Carrier for a trim strip that stands off a server cover's honeycomb, so that air can enter beneath it.

- Datum, mm: x from the cover's middle, y from mid-height, z from its seating plane.
- Cover: face at z 37, 2.5 thick. Seven 3.25 holes, 50.85 apart, y −9.3 at the middle, then −6.2 and −9.3 in turn. Cross ribs behind the face midway between holes.
- Black fascia on top: its back is flat at z 52 to |x| 111, then falls straight to z 37 at |x| 172, with 20 radius bends; y −20.9 to 3.15. A notch for the blue bar, 215 long at its top, cuts its lower edge back to y −16.8. Eight pegs, 4 × 1, at |x| 14, 62, 110 and 158, y −9.
- Blue bar: foot 206 × 5.4 × 1.2, centred at y −16.4, to be nipped under the fascia. A gate stub, 8 wide and up to 0.5 proud, sits mid-length on its upper edge.
- Palm load: 100 N.
- Indoors, V-0. 30,000 a year.

The piece must be stiff under a palm yet block little air. I mould it in PC-ABS V0 as a 2 mm deck with skirts 3.5 mm deep. Under the skirts 11.5 mm stay open at the crown.

Thirteen pillars, 1.5 × 12 mm, carry the deck every 25 mm. Their long side lies along y, the way the air enters. Six stand over the cover's ribs. The seven between end in 3 mm pegs that pass through the face and are heat-staked behind it, so no screws are needed.

The bar's bed is 1.15 mm deep, so the 1.2 mm foot stands 0.05 mm proud and the fascia nips it. The deck steps down there to keep 1.55 mm under the bed. A 10 × 0.7 mm pocket in the bed's wall takes the gate stub. Slots for the fascia's pegs have 0.25 mm of play along and 0.1 mm across.

The play along x is too small for mouldings this long. At ±0.1% each, two pieces can differ by 0.32 mm at the outer fascia pegs and 0.31 mm at the outer staking pegs, where there is 0.125 mm either way. Foot and bed can differ by 0.41 mm, against 0.25 mm of play. Before tools are cut, the fascia's slots beyond |x| 14 must grow to 5 mm long, the bed to 206.6 mm, and the cover's six outer holes to 4 mm along x. The middle hole and the slots at |x| 14 stay as they are and locate the pieces.

The ramps would run out to a feather edge at the face, which wouldn't fill, so the ends stop blunt at 1 mm.

CAD program (CadQuery, mm):

```python
"""Bridge. Carries the fascia clear of the honeycomb, so that air passes under it. unstaked: the pegs' spare length before staking."""

from math import radians, tan
import cadquery as cq

length, width = 482, 43.4  # the cover's, at its seating plane
depth = 37
end_depth = 20
slope_run = 69
draft = 1
wall = 2
face_wall = 2.5
rib = 1.5
rib_draft = 0.5
column = 5.65
row = 6.2
tie_count = 8
tie_pitch = 9 * column
strip_l, strip_top_y, bridge_z, bend_r = 344, 3.3, 52, 20
skirt = 3.5
fascia_t = 2
bridge_land = 1  # the bridge ends blunt, just short of the fascia's ends
foot_l, foot_w, foot_t, foot_y, foot_nip = 206, 5.4, 1.2, -16.4, 0.05
stub_room = (10, 1.4)  # a pocket on the bed's edge takes the stub of the bar's gate
pegs = [(9 * i, -1 if i % 2 else -1.5) for i in range(-3, 4)]  # in place of these cells
peg_d, peg_head_d, peg_head_t, pillar, pillar_y = 3, 5.5, 1.3, (rib, 12), -8
tab_count = 4
tab_first = 14
tab_pitch = 48
tab_y = -9
tab = (4, 1)
fit_along, fit_across = 0.25, 0.1  # play of the trim's pegs and foot
rise = (depth - end_depth) / slope_run
crease_x = length / 2 - slope_run


def face_z(x):
    return end_depth + rise * (length / 2 - x)


def half_width(z):
    return width / 2 - z * tan(radians(draft))


def on_grid(places):
    return [(i * column, j * row) for i, j in places]


ties = [(k - (tie_count - 1) / 2) * tie_pitch for k in range(tie_count)]


def band(low, high):
    """A layer that follows the strip's ramps and crown; heights count from the bridge's top."""
    end, crown = length / 2, crease_x - (bridge_z - depth) / rise
    line = [(-end, end_depth), (-crown, bridge_z), (crown, bridge_z), (end, end_depth)]
    return (
        cq.Workplane("XZ")
        .polyline([(x, z + low) for x, z in line] + [(x, z + high) for x, z in line[::-1]])
        .close()
        .extrude(2 * width, both=True)
        .edges("|Y")
        .filter(lambda e: abs(e.Center().x) < crease_x)
        .fillet(bend_r)
    )


def strip_form(low, high, inset=0, short=0):
    """That layer within the strip's outline, whose lower side runs on from the cover's wall."""
    return (
        cq.Workplane("XY", origin=(0, (strip_top_y - half_width(depth)) / 2, depth))
        .rect(strip_l - 2 * (inset + short), strip_top_y + half_width(depth) - 2 * inset)
        .extrude(depth, taper=rib_draft)
        .intersect(band(low, high))
    )


def tabs(size, low, high):
    """The fascia's row of flat pegs, between two levels of the strip."""
    places = [side * (tab_first + k * tab_pitch) for k in range(tab_count) for side in (-1, 1)]
    peg = cq.Workplane("XY").slot2D(*size).extrude(-4 * skirt, taper=rib_draft)
    tab_row = cq.Workplane("XY")
    for x in places:
        tab_row = tab_row.union(peg.translate((x, tab_y, min(bridge_z, face_z(abs(x))) + fascia_t)))
    return tab_row.intersect(band(low, high))


def bridge_hollow():
    """The space behind the deck, which steps down under the bar's bed."""
    step = cq.Workplane("XY", origin=(0, foot_y, bridge_z)).box(
        foot_l + 2 * wall, foot_w + 2 * rib, 2 * (foot_t + rib)
    )
    return strip_form(-skirt - 1, -wall, wall).cut(step)


unstaked = 0

bridge = strip_form(-skirt, 0, short=bridge_land / rise).cut(bridge_hollow())

# Pillars: one stands over each of the cover's six cross ribs between the holes, and the others have a peg that passes through the face
pillars = (
    cq.Workplane("XY", origin=(0, 0, bridge_z))
    .pushPoints(on_grid(pegs) + [(x, pillar_y) for x in ties[1:-1]])
    .rect(*pillar)
    .extrude(depth - bridge_z, taper=rib_draft)
    .pushPoints(on_grid(pegs))
    .circle(peg_d / 2 + (bridge_z - depth) * tan(radians(rib_draft)))
    .extrude(depth - face_wall - unstaked - bridge_z, taper=rib_draft)
    .intersect(band(-depth, -wall / 2))
)
bridge = bridge.union(pillars)
if not unstaked:
    heads = (
        cq.Workplane("XY", origin=(0, 0, depth - face_wall))
        .pushPoints(on_grid(pegs))
        .circle(peg_head_d / 2)
        .extrude(-peg_head_t)
    )
    bridge = bridge.union(heads)

# Bed for the bar's foot with room for its gate's stub, slots for the fascia's pegs
bed = cq.Workplane("XY", origin=(0, foot_y, bridge_z)).box(
    foot_l + fit_along, foot_w + fit_across, 2 * (foot_t - foot_nip)
)
stub_pocket = cq.Workplane("XY", origin=(0, foot_y + (foot_w + fit_across) / 2, bridge_z)).box(
    *stub_room, 2 * (foot_t - foot_nip)
)
bridge = (
    bridge.cut(bed)
    .cut(stub_pocket)
    .cut(tabs((tab[0] + fit_along, tab[1] + fit_across), -skirt, 1))
)

result = bridge
```
